- Meters the air that feeds a small venturi, set by a knob; 3,000 a year.
- Datum: front shoulder of the brass block it runs in; depths run back.
- Block: M7×0.5 thread from 6 mm ahead to 4 mm deep. There the bore begins with a flat end: 7.8 mm to 9 mm deep, 8 mm to 22 mm deep, then 9 mm. Supply air enters at 23.5 to 28.5 mm.
- Seat: 2 mm hole, 7 mm long, its mouth at 30 mm deep with a 0.5 mm, 90° chamfer.
- Seal: O-ring 5.5 × 1.5 mm.
- Knob: needs a 6 mm shaft, 4.5 mm over a 10 mm long flat, tip 21 mm ahead when shut.
- Motion: shut to 4 mm forward. It must stop at both ends without jamming, and open by less than 0.1 mm² a turn.
- Load: dry air at 7 bar. Assembled from the rear.

Fine control comes from a long, slight taper. The pin narrows from 1.99 to 1.77 mm over 5.5 mm, so a 0.5 mm turn opens about 0.06 mm². The first turn also opens the 0.01 mm by which the pin is thinner than the seat, and comes to 0.094 mm², just under the limit of 0.1. Another 0.003 mm of play would break that limit, so each needle must be paired with a seat at most 0.012 mm wider than its pin. At full lift 1.5 mm of it is still in the seat.

Shutting is left to a 90° cone behind the pin, which lands on the seat's chamfer and cannot wedge as a taper would. At the other end, a 7.6 mm collar 8 mm deep meets the bore's flat end after exactly 4 mm.

The seal land is 7.9 mm in the 8 mm bore. Its 5.5 mm groove leaves 1.25 mm for the 1.5 mm cord, a 17% squeeze, and stays within the 8 mm bore over the whole stroke. Seven bar on that bore pushes outward with 35 N; at least 5 mm of thread carries it. Silicone grease on ring and thread keeps the turn light, and the ring's friction holds the setting.

It is turned from C360 brass bar, with the knob's flat milled last.

The model, in build123d:

```python
"""Needle. Its O-ring and thread are fitted with silicone grease, so that fingertips turn it with about 25 N mm."""

from build123d import *

SHAFT_D = 6
SHAFT_FLAT = 4.5
FLAT_L = 10
NECK_L = 6
THREAD_RELIEF = 1.5
BORE_END = 4
NEEDLE_D = 7
NEEDLE_LIFT = 4
NEEDLE_OUT = 21
NEEDLE_START = NECK_L - NEEDLE_LIFT
STOP_D, STOP_AT, LAND_D, LAND_FROM, LAND_TO = 7.6, BORE_END + NEEDLE_LIFT, 7.9, 14, 21
GLAND_D = 5.5
GLAND_AT = 18.5
GLAND_W = 2
SEAT_D = 2
SEAT_AT = 30
NOSE_D = 4
PIN_D, PIN_L, PIN_TAPER = SEAT_D - 0.01, 5.5, 1 / 25  # vacuum that the venturi draws at 7 bar: 4 mbar at half a turn, 25 at two, 270 at eight
CHAMFER = 0.5
PIN_AT, TIP_D = SEAT_AT + CHAMFER, PIN_D - PIN_L * PIN_TAPER
DOWN = (Align.CENTER, Align.CENTER, Align.MAX)

shaft, thread, stop, land, nose = SHAFT_D / 2, NEEDLE_D / 2, STOP_D / 2, LAND_D / 2, NOSE_D / 2
with BuildPart() as needle:
    with BuildSketch(Plane.XZ):
        Polygon((0, -PIN_AT - PIN_L), (TIP_D / 2, -PIN_AT - PIN_L), (PIN_D / 2, -PIN_AT), (nose, nose - PIN_D / 2 - PIN_AT),
                (nose, -LAND_TO), (land - 0.3, -LAND_TO), (land, CHAMFER - LAND_TO), (land, -LAND_FROM), (stop, CHAMFER - LAND_FROM),
                (stop, -STOP_AT), (shaft, -STOP_AT), (shaft, THREAD_RELIEF - STOP_AT), (thread, THREAD_RELIEF - STOP_AT),
                (thread, NEEDLE_START - CHAMFER), (shaft, NEEDLE_START), (shaft, NEEDLE_OUT - CHAMFER), (shaft - CHAMFER, NEEDLE_OUT),
                (0, NEEDLE_OUT), align=None)
        with Locations((GLAND_D / 2, -GLAND_AT)):
            Rectangle(LAND_D, GLAND_W, align=(Align.MIN, Align.CENTER), mode=Mode.SUBTRACT)
    revolve(axis=Axis.Z)
    with Locations((0, SHAFT_FLAT, NEEDLE_OUT)):
        Box(SHAFT_D, SHAFT_D, FLAT_L, align=DOWN, mode=Mode.SUBTRACT)

result = needle.part
```
